A wide desk drawer needs a front that lies flush in an opening 836 x 107 mm and can be locked. Heights count from the runners, which are level with the opening's foot: the 15 mm sides, 833 apart outside, each end in three dovetails, 12 long and 20 wide at the tip, centred at 17, 53 and 89, and a 6 mm bottom has its underside at 14. It also takes a half-mortise lock in the middle (plate 60 x 48 x 1.5, case 30 x 38 x 10, key 28 below the upper edge), a 22 x 1.5 escutcheon and two knobs with 12 mm spigots, 18 long. Someone may pull with 200 N when the drawer is at its stop; humidity runs from 35 to 60%, and the shop makes 40 a year.

Flush fit and the lock decide this board. It is cherry, stained and varnished, 833 mm long with the grain along it. It runs from 1 to 105.5 mm above the runners, which leaves 1.5 mm above and at each end. Over a year its 104.5 mm height changes by about 1.1 mm, which those gaps take.

At 22 mm thick, 12 mm of wood stay in front of the lock's case and 10 in front of the dovetail sockets, so no joint shows from the front. The sockets widen inward and hold the sides against a pull even before the glue does. A groove 5 mm deep takes the bottom; it runs right through, and the lowest tails hide its ends. The knob holes are 316 mm either side of the middle and stop 4 mm short of the inner face. All the rear work is routed in one setting; the board is turned over for the knobs and keyhole.

The part in FreeCAD (millimetres):

```python
"""Drawer front. x runs along the board from its middle, y up from the runners, and z from the inner face to the outer one."""

import math

import FreeCAD as App
import Part
from FreeCAD import Vector

FIT = 0.1  # play on each side of a glued joint
CORNER = 4  # radius that the router leaves in the corners of the lock's recesses
WIDTH = 1070
POST, BOARD = 66, 22
RAIL_Z = 23
WRITE_Z = 174
RUN_Z, UNDER_Z = RAIL_Z + BOARD, WRITE_Z - BOARD
INNER = WIDTH / 2 - POST
UPRIGHT = 26
CHANNEL = 25
KNOB_SPIGOT = (12, 18)
GAP = 1.5
KNOB_X = 316
DRAWER_W, DRAWER_H = 2 * (INNER - CHANNEL - UPRIGHT - GAP), UNDER_Z - RUN_Z - GAP
DRAWER_SIDE = 15
BOTTOM_T = 6
BOTTOM_Z = 14
GROOVE = 5
TAIL_W, TAIL_L, TAIL_T, TAIL_ANGLE, TAIL_R, TAIL_ROOT = 20, 12, 13, 8, 6.2, 3  # machine-cut half-blind dovetails
TAIL_PITCH = 36
TAIL_ZS = [BOTTOM_Z + BOTTOM_T / 2 + k * TAIL_PITCH for k in range(3)]  # the lowest covers the ends of the bottom's groove
PLATE = 1.5
LOCK_W = 60
LOCK_H = 48
LOCK_BOX = (30, 38)
LOCK_T = 10
LOCK_HOLES = [(-23, -25), (23, -25)]
ESCUTCHEON, KEY_Y = 22, -28
SMALL_SCREW = (2.5, 12)


def both(half):
    return -half, half


def wider(span, by=FIT):
    return span[0] - by, span[1] + by


def block(x, y, z, r=0):
    """A block between the limits x, y and z, with corner radius r."""
    body = Part.makeBox(x[1] - x[0], y[1] - y[0], z[1] - z[0], Vector(x[0], y[0], z[0]))
    if not r:
        return body
    upright = [e for e in body.Edges if abs(e.tangentAt(e.FirstParameter).z) > 0.9]
    return body.makeFillet(r, upright)


def rounds(points, d, z):
    return [Part.makeCylinder(d / 2, z[1] - z[0], Vector(x, y, z[0])) for x, y in points]


def lock_seat(body, edge):
    """Recesses for a lock in the inner face, and for its escutcheon in the outer one."""
    key = [(0, edge + KEY_Y)]
    screws = [(x, edge + y) for x, y in LOCK_HOLES]
    return (
        body
        .cut(block(both(LOCK_W / 2 + FIT), (edge - LOCK_H - FIT, edge + 10), (0, PLATE), CORNER))
        .cut(block(both(LOCK_BOX[0] / 2 + FIT), (edge - LOCK_BOX[1] - FIT, edge + 10), (0, LOCK_T), CORNER))
        .cut(rounds(screws, round(0.7 * SMALL_SCREW[0], 1), (0, SMALL_SCREW[1] + 0.7)))
        .cut(rounds(key, ESCUTCHEON, (BOARD - PLATE, BOARD)))
        .cut(rounds(key, 16, (0, BOARD)))
    )


def prism(points, along):
    return Part.Face(Part.makePolygon(points + points[:1])).extrude(along)


def dovetails(places, play):
    """Tails or their sockets, widest at the places; each is rounded behind, as the dovetail cutter leaves it."""
    x, y = TAIL_T + play, TAIL_W / 2 + play
    r = TAIL_R + play - FIT
    lean = TAIL_L * math.tan(math.radians(TAIL_ANGLE))
    cx, cy = x - r, y - r  # axes of the rounded corners

    lengthwise = prism(
        [
            Vector(lean - x, -cy, 0),
            Vector(x - lean, -cy, 0),
            Vector(x, -cy, TAIL_L),
            Vector(-x, -cy, TAIL_L),
        ],
        Vector(0, 2 * cy, 0),
    )
    crosswise = prism(
        [
            Vector(-cx, lean - y, 0),
            Vector(-cx, y - lean, 0),
            Vector(-cx, y, TAIL_L),
            Vector(-cx, -y, TAIL_L),
        ],
        Vector(2 * cx, 0, 0),
    )
    up = Vector(0, 0, 1)
    quarter = Part.makeCone(r - lean, r, TAIL_L, Vector(0, 0, 0), up, 90)
    corners = [
        quarter.rotated(Vector(0, 0, 0), up, 90 * k).translated(Vector(px, py, 0))
        for k, (px, py) in enumerate([(cx, cy), (-cx, cy), (-cx, -cy), (cx, -cy)])
    ]
    tail = lengthwise.multiFuse([crosswise] + corners).removeSplitter()
    return [tail.translated(Vector(px, py, 0)) for px, py in places]


def drawer_end(thickness, height):
    sockets = dovetails([(x, y) for x in both(DRAWER_W / 2) for y in TAIL_ZS], FIT)
    body = block(both(DRAWER_W / 2), height, (0, thickness)).cut(sockets).removeSplitter()
    # mouths of the sockets
    mouths = [
        e for e in body.Edges
        if abs(e.CenterOfMass.z) < 1e-5
        and FIT < DRAWER_W / 2 - abs(e.CenterOfMass.x) < DRAWER_SIDE
    ]
    body = body.makeFillet(TAIL_ROOT, mouths)
    return body.cut(block(both(DRAWER_W / 2), wider((BOTTOM_Z, BOTTOM_Z + BOTTOM_T)), (0, GROOVE)))


front = drawer_end(BOARD, (1, DRAWER_H))
front = lock_seat(front, DRAWER_H)
front = front.cut(
    rounds([(x, DRAWER_H / 2) for x in both(KNOB_X)], KNOB_SPIGOT[0], (BOARD - KNOB_SPIGOT[1], BOARD))
)

result = front.removeSplitter()
Part.show(result)
```
